Deck of a 5-inch quadcopter: it closes the arm clamp from above and carries the electronics. Datum is the centre of the board stack, y forward, millimetres.

- Arms, 5.5 thick, lie below it; each lifts 18 N at (±87, ±68).
- M3 screws from below end at this plate at (±26.4, ±23.4) and (±10.2, 0). There is no room for a spanner on top.
- M3 screws pass through into posts above at (±14.7, ±27.3) and (±12, -80.5).
- Boards: 30.5 square for M3 and 20 square for M2.
- Video transmitter centred on (0, -56.5): M2 on 25.5 and 20 squares.
- Under the transmitter, a heat sink has two finned pads, each about 19 long, from 3.5 to 10 either side of the centreline. They need outside air from below.
- Cables need a tie point between boards and transmitter.

Build rate is 1,000 a year, for outdoor use.

A flat plate does all of this, so it is routed from 2.5 mm phenolic laminate. The front half spreads over the arm roots; a narrow tail carries the transmitter.

Six screws end here without room for a spanner. Their holes are 4.2 mm, for broaching nuts pressed in from above that can't turn. The screws into the posts pass through 3.2 mm holes. Both board squares and both transmitter squares are drilled, M3 at 3.2 mm and M2 at 2.2 mm, so either size of board fits without rework.

Two windows under the transmitter follow the heat sink's pads with 0.3 mm of play and leave a rib 6.4 mm wide between them. The tail narrows to 28.4 mm between the transmitter's screws and widens again beside them, to keep material round the holes. A slot 2.2 mm wide at y = -39.5 takes a cable tie. The smallest inside corners are 1.1 mm, for a 2 mm cutter.

CAD program (CadQuery, mm):

```python
"""Middle plate."""

import math
import cadquery as cq

FLOOR_T = 2.5  # plate thickness
M3_HOLE, M2_HOLE = 3.2, 2.2
PRESS_NUT_HOLE = 4.2  # broaching nut M3 for laminates, KF2 pattern
STACK, SMALL_STACK = 30.5, 20  # flight stack squares, M3 and M2
VTX_SQUARE, SMALL_VTX_SQUARE = 25.5, 20  # video transmitter squares, M2
VTX_Y = -56.5
OUTER_BOLT = (26.4, 23.4)
INNER_BOLT = (14.7, 27.3)
KEY_BOLT = (10.2, 0)
TAIL_BOLT = (12, -80.5)
CLAMP_SIDE = [(33.6, 23, 7), (17.6, 0, 9), (33.6, -23, 7)]
CLAMP_END = [(29.5, -29.5, 4), (21.5, -29.5, 12), (12, -33, 4.5), (3.2, -19.3, 4)]
TIE_SLOT = 2.2
MIDDLE_TAIL = [(29.5, -30, 4), (17, -32, 9), (15.6, -40.5, 8), (16.4, -44.5, 5), (14.2, -50, 12), (14.2, -62.5, 12),
               (16.5, -69.3, 5), (15.4, -74.5, 10), (16.2, -84.7, 3.8), (9.5, -84.7, 3), (3.2, -72.5, 4)]
MIDDLE_HALF = [(x, -y, r) for x, y, r in CLAMP_END[::-1]] + CLAMP_SIDE + MIDDLE_TAIL
VENT = [(3.2, 11.5, 1.1), (10.3, 4.3, 1.1), (10.3, -4.3, 1.1), (3.2, -11.5, 1.1)]  # from the transmitter's centre
LEAD_SLOT_Y, LEAD_SLOT_L = -39.5, 4.2
DECK_HOLE = (7.3, -32)


def whole(half):
    """The right half of an outline, and its mirror image."""
    return half + [(-x, y, r) for x, y, r in half[::-1] if x]


def pair(point):
    return [(point[0], point[1]), (-point[0], point[1])]


def four(point):
    return pair(point) + pair((point[0], -point[1]))


def square(side, y=0):
    return [(x, y + dy) for x, dy in four((side / 2, side / 2))]


def outline(corners):
    """The closed wire of straight edges that meet in rounded corners."""
    turns = []
    for before, (x, y, r), after in zip(corners[-1:] + corners[:-1], corners, corners[1:] + corners[:1]):
        at = cq.Vector(x, y)
        a, b = (cq.Vector(*before[:2]) - at).normalized(), (cq.Vector(*after[:2]) - at).normalized()
        half = math.acos(max(-1, min(1, a.dot(b)))) / 2
        run = r / math.tan(half)
        turns.append((at + a * run, at + (a + b).normalized() * (r / math.sin(half) - r), at + b * run))
    last = turns[-1][2]
    path = cq.Workplane("XY").moveTo(last.x, last.y)
    for start, middle, end in turns:
        path = path.lineTo(start.x, start.y).threePointArc((middle.x, middle.y), (end.x, end.y))
    return path.close()


def flipped(corners, sx, sy):
    return [(sx * x, sy * y, r) for x, y, r in corners]


plate = outline(whole(MIDDLE_HALF)).extrude(FLOOR_T)
for side in (1, -1):
    plate = plate.cut(outline(flipped(VENT, side, 1)).extrude(FLOOR_T).translate((0, VTX_Y, 0)))

result = (
    plate.faces(">Z").workplane(origin=(0, 0, 0))
    .pushPoints([(0, LEAD_SLOT_Y)])
    .slot2D(LEAD_SLOT_L, TIE_SLOT)
    .cutBlind(-FLOOR_T)
    .pushPoints(four(INNER_BOLT) + square(STACK) + pair(TAIL_BOLT))
    .hole(M3_HOLE)
    .pushPoints(square(SMALL_STACK) + square(VTX_SQUARE, VTX_Y) + square(SMALL_VTX_SQUARE, VTX_Y) + pair(DECK_HOLE))
    .hole(M2_HOLE)
    .pushPoints(four(OUTER_BOLT) + pair(KEY_BOLT))
    .hole(PRESS_NUT_HOLE)
)
```
